At the back of a drone's body, two horizontal frame plates meet two upright plates that carry the tail. Your part joins all four.

Take the centre of the joint as datum. The frame plates' inner faces are 13 mm apart, and each has two M3 clearance holes at x = ±6.5 mm on the fore-and-aft centre. The upright plates' inner faces are 14.5 mm apart, with M3 clearance holes at x = ±12 mm at mid-height; their feet are 36 mm wide, which is your limit across. All plates are 1.5 mm thick, and the screws are M3 x 6.

When one tail rotor runs at full thrust, the joint carries 0.95 N m about the fore-and-aft axis, reversing with every steering command. It must not develop play. Dry outdoor use; 500 a year.

A reversing moment soon wears a loose joint, so I want clamped faces and real threads. That points to metal: a solid block of 6061-T6, 32 x 14.5 x 13 mm, which fills the space between all four plates.

It is sawn from flat bar, and the four faces that meet plates are milled, because their spacing decides whether everything pulls up flat. The sawn ends touch nothing.

Each bearing face has two M3 threads, 6 mm deep; a screw uses 4.5 mm after the plate. The core holes run right through, so opposite threads share one axis. The two sets of holes cross at right angles, 5.5 mm apart on centres, which leaves 2.5 mm of metal between threads.

The upright plates' screws are 24 mm apart, so each holds 0.95 / 2 / 0.024 = 20 N by friction. The frame plates take the same moment as opposite sideways forces on the block's top and bottom faces. These are only 13 mm apart, so each of a plate's two screws holds 0.95 / 0.013 / 2 = 37 N by friction. Both are well within an M3 screw's clamping: 1 kN at a friction of 0.15 holds 150 N. Small countersinks start the screws. The block is tumbled and anodised, with masking.

The part in build123d (millimetres):

```python
"""Tail block. Four screws clamp the formers (the upright plates) to it, and four more the frame plates, so the tail's roll moment passes by friction, without play."""

from build123d import *

T = 1.5  # every frame plate
GAP = 13  # between the frame plates' inner faces
M3 = 3
M3_CORE = 2.5
FORMER_OFF = GAP / 2 + T  # from the joint's centre to the middle of an upright plate's thickness
TAIL_BLOCK = (32, 2 * FORMER_OFF - T, GAP)  # fills the room between the formers and between the frame plates
BLOCK_FORMER_X, BLOCK_PLATE_X = 12, 6.5  # its screws
POST_THREAD = 6
LEAD_IN = 0.3
SIDES = (-1, 1)  # left and right, seen from in front


def pair(x, y):
    return [(side * x, y) for side in SIDES]


with BuildPart() as block:
    Box(*TAIL_BLOCK)
    for x, depth, turn in ((BLOCK_PLATE_X, TAIL_BLOCK[2], 0), (BLOCK_FORMER_X, TAIL_BLOCK[1], 90)):
        with Locations(Rot(turn, 0, 0), Rot(turn + 180, 0, 0)), Locations((0, 0, depth / 2)), Locations(*pair(x, 0)):
            CounterSinkHole(M3 / 2, M3 / 2 + LEAD_IN, POST_THREAD, 90)
            Hole(M3_CORE / 2, depth)

result = block.part
```
